The user's thumb sets the dose with this wheel. It turns a drum one to one, in ten clicks of 36°, each taking about 50 N mm. Heights run along the wheel's axis from the underside of the drum's gear.

- **Drum:** acetal gear, 22 teeth, module 0.6, 20°, height 0 to 3.5, on an axis 13.2 mm away. Its teeth are 0.15 mm thinner than half the pitch. Below the gear the drum is 16.4 mm across.
- **Lower bearing:** 2.6 mm hole, height −3.3 to −0.2.
- **Upper bearing:** conical socket in a ceiling at 14, narrowing from 2.7 to 1.9 mm over 1.4 mm.
- **Thumb slot:** 17 mm wide, height 8 to 14. Just below it the front wall comes within about 3.5 mm of the wheel's axis.
- **Button stem:** 12 mm across, sliding on the drum's axis at the slot's level.

In assembly the wheel sits in the upper bearing and slides down blind over the last 8.5 mm. 20,000 a year, 4 to 40 °C.

Gear, shaft and thumb rim are one nylon moulding. Nylon runs well against an acetal gear, and injection moulding gives the teeth without cutting.

One-to-one drive needs the drum's own tooth count, 22. The teeth are 0.15 mm thinner than half the pitch, so play in the bearings does not jam the mesh. They start at height 0.4, clear of the wider drum below.

The rim has ten sides for the thumb to catch. At 12.9 mm across it leaves about 0.75 mm to the button's stem, so it cannot grow much.

Between gear and rim the shaft narrows to 3.6 mm to pass behind the front wall. At 50 N mm it sees 16 × 50 / (π × 3.6³) = 5.5 MPa.

For the blind assembly, the 2.4 mm lower pivot is pointed and 4.5 mm long. It enters its bearing about 1 mm before the teeth meet, and their lower ends are coned to lead in. The upper pivot is a cone to suit its socket.

CAD program (FreeCAD, mm):

```python
"""Selector wheel. Selector wheel with its gear and pivots; origin at height 0, heights along +X.

GEAR_X, WHEEL_X and HEAD_CEILING count from a point 168 mm below that origin.
"""

import math

import FreeCAD as App
import Part
from FreeCAD import Vector

SETTINGS = 10
HEAD_DRAW = 15  # the core that moulds the upper bearing's socket draws at this slant
HEAD_CEILING = 182
GEAR_X = 168
GEAR_T = 3.5
MODULE, TEETH, BACKLASH = 0.6, 22, 0.3  # the bearings' play takes up to 0.2 of it
WHEEL_R = 6.6
WHEEL_X = 177.5
WHEEL_T = 4
PIVOT_D = 2.4


def post(x, d, draft):
    """A round post along X of diameter d at x[0], which widens by the draft on its way to x[1]."""
    length = x[1] - x[0]
    wide = d / 2 + abs(length) * math.tan(math.radians(draft))
    return Part.makeCone(d / 2, wide, abs(length), Vector(x[0], 0, 0), Vector(length, 0, 0))


def rod(x, r):
    """A cylinder along X."""
    return Part.makeCylinder(r, x[1] - x[0], Vector(x[0], 0, 0), Vector(1, 0, 0))


def gear(x):
    """Involute teeth of 20 degrees, one of them on +Y, as a face at x."""
    pitch_r, pressure = MODULE * TEETH / 2, math.radians(20)
    base_r, root_r, tip_r = pitch_r * math.cos(pressure), pitch_r - 1.25 * MODULE, pitch_r + MODULE
    half = (math.pi * MODULE - BACKLASH) / (4 * pitch_r) + math.tan(pressure) - pressure
    radii = [base_r + (tip_r - base_r) * k / 4 for k in range(5)]
    turns = [half - math.tan(a) + a for a in (math.acos(base_r / r) for r in radii)]
    flank = [Vector(x, r * math.cos(t), r * math.sin(t)) for r, t in zip(radii, turns)]
    mirrored = [Vector(p.x, p.y, -p.z) for p in flank]

    # one tooth and the root arc that follows it
    foot = math.asin(flank[0].z / root_r)
    step = 2 * math.pi / TEETH
    before, after, middle, following = [
        Vector(x, root_r * math.cos(a), root_r * math.sin(a)) for a in (-foot, foot, step / 2, step - foot)
    ]
    rising, falling = Part.BSplineCurve(), Part.BSplineCurve()
    rising.interpolate(mirrored)
    falling.interpolate(flank)
    tooth = [
        Part.LineSegment(before, mirrored[0]).toShape(),
        rising.toShape(),
        Part.LineSegment(mirrored[-1], flank[-1]).toShape(),
        falling.toShape(),
        Part.LineSegment(flank[0], after).toShape(),
        Part.Arc(after, middle, following).toShape(),
    ]
    edges = [e.rotated(Vector(0, 0, 0), Vector(1, 0, 0), k * 360 / TEETH) for k in range(TEETH) for e in tooth]
    return Part.Face(Part.Wire(edges))


def pivot(end):
    """The wheel's upper pivot, a cone that suits its socket."""
    return post((end, end - 2), PIVOT_D - 0.6, HEAD_DRAW + 1)


wheel = gear(0.4).extrude(Vector(GEAR_T - 0.4, 0, 0))
wheel = wheel.common(post((0, GEAR_T + 1), MODULE * (TEETH - 3), 55))  # leads into the mesh

angles = [2 * math.pi * k / SETTINGS for k in range(SETTINGS)]
corners = [Vector(WHEEL_X - GEAR_X, WHEEL_R * math.cos(a), WHEEL_R * math.sin(a)) for a in angles]
rim = Part.Face(Part.makePolygon(corners + corners[:1])).extrude(Vector(WHEEL_T, 0, 0))
rim = rim.makeFillet(3, [e for e in rim.Edges if e.BoundBox.XLength > 1])
rim = rim.makeFillet(0.6, [e for e in rim.Edges if e.BoundBox.XLength < 1])

wheel = wheel.multiFuse([
    rim,
    rod((-0.1, HEAD_CEILING - GEAR_X - 0.3), 1.8),
    rod((-4.5, 0), PIVOT_D / 2),
    pivot(HEAD_CEILING - GEAR_X + 1.1),
]).removeSplitter()
point = min(wheel.Edges, key=lambda e: e.CenterOfMass.x)
wheel = wheel.makeChamfer(0.8, [point])  # the point finds its bearing before the teeth meet

result = wheel
Part.show(result)
```
